- Rigid, turning core of one brush half; carries a soft mat that the owner changes by hand.
- Datum: the inner end, 5 mm from the robot's middle. The drive gear's shoulder lies 132.6 mm outboard.
- Inner bearing: a fixed acetal stub, 12 mm in diameter, enters by 12 mm.
- Outer end: the gear's hexagonal plug, 11.5 mm across flats and 12 mm long, enters and drives.
- Mat: 129 mm long, inside diameter 30 mm, with a lengthwise slit 1.2 mm wide. Inside it has six grooves, 2.6 mm wide and 0.9 mm deep, 60° apart, the slit midway between two. Each edge of the slit has a 2.3 mm leg reaching inward, with a 1.5 mm toe turned away from the slit. Measured from the axis along the slit's plane, the leg ends at 9.4 mm and the toe's outer face lies at 11.3 mm.
- 130 rpm; 0.06 N m sweeping, 1.4 N m when jammed.
- Pool water, sand.
- 80,000 a year.

The mat needs support at 15 mm radius, but a solid bar of that size would take long to cool and would warp. So I make a tube of 19 mm with six vanes that reach out into the mat's grooves. They carry the mat and turn it.

Two lips stand beside the slit, 5.4 mm apart at mid-length. The mat's toes hook under them, so it zips on from outside and the core stays in the robot.

PP is cheap, tough and unharmed by pool water, and it runs well on the acetal stub. The bore starts at 12.25 mm with a chamfer. A jam puts only about 6 MPa on the faces of the hexagon.

The mould parts at half the length, so vanes and tube taper toward both ends by half a degree. A long core pin forms the bore, and the other half carries the hexagon. The tube's wall stays between 2.3 and 4 mm.

The part in CadQuery (millimetres):

```python
"""Brush core."""

import math
import cadquery as cq

DRAFT = 0.7
LEAST_DRAFT = 0.52
BRUSH_X = 5
CORE_R = 15
CORE_VANES = 6
TUB_X = 138


def tan(degrees):
    return math.tan(math.radians(degrees))


BRUSH_HEX = 11.5
BRUSH_END = TUB_X - 0.4
STUB_D = 12


def cone(d, height, draft, z=0):
    """A round pad that narrows upward by the draft."""
    return cq.Workplane(obj=cq.Solid.makeCone(d / 2, d / 2 - height * tan(draft), height, cq.Vector(0, 0, z)))


length = BRUSH_END - BRUSH_X
middle = length / 2
vane_root, vane_tip = 7.5, CORE_R + 1.3

# The mat's seam lies between two vanes, at +x.
vanes = (
    cq.Workplane("XY", origin=(0, 0, middle))
    .polarArray((vane_root + vane_tip) / 2, 180 / CORE_VANES, 360, CORE_VANES)
    .rect(vane_tip - vane_root, 3)
    .extrude(middle, taper=LEAST_DRAFT)
)
beside_seam = (
    cq.Workplane("XY", origin=(0, 0, middle))
    .polyline([(11.2, 2.7), (14.7, 2.7), (13.6, 8.2), (11.2, 7)])
    .close()
    .extrude(middle, taper=LEAST_DRAFT)
)

# Both halves narrow away from the parting line.
half = (
    cone(19, middle, LEAST_DRAFT, middle)
    .union(vanes)
    .union(beside_seam)
    .union(beside_seam.mirror("XZ", (0, 0, 0)))
)
body = half.union(half.mirror("XY", (0, 0, middle)))

hexagon = (
    cq.Workplane("XY", origin=(0, 0, length))
    .polygon(6, BRUSH_HEX / math.cos(math.radians(30)))
    .extrude(-14, taper=0.55)
)

result = (
    body
    .cut(cone(STUB_D + 0.25, length - 14, LEAST_DRAFT))
    .cut(hexagon)
    .cut(cone(STUB_D + 1.4, 0.6, 45))
)
```
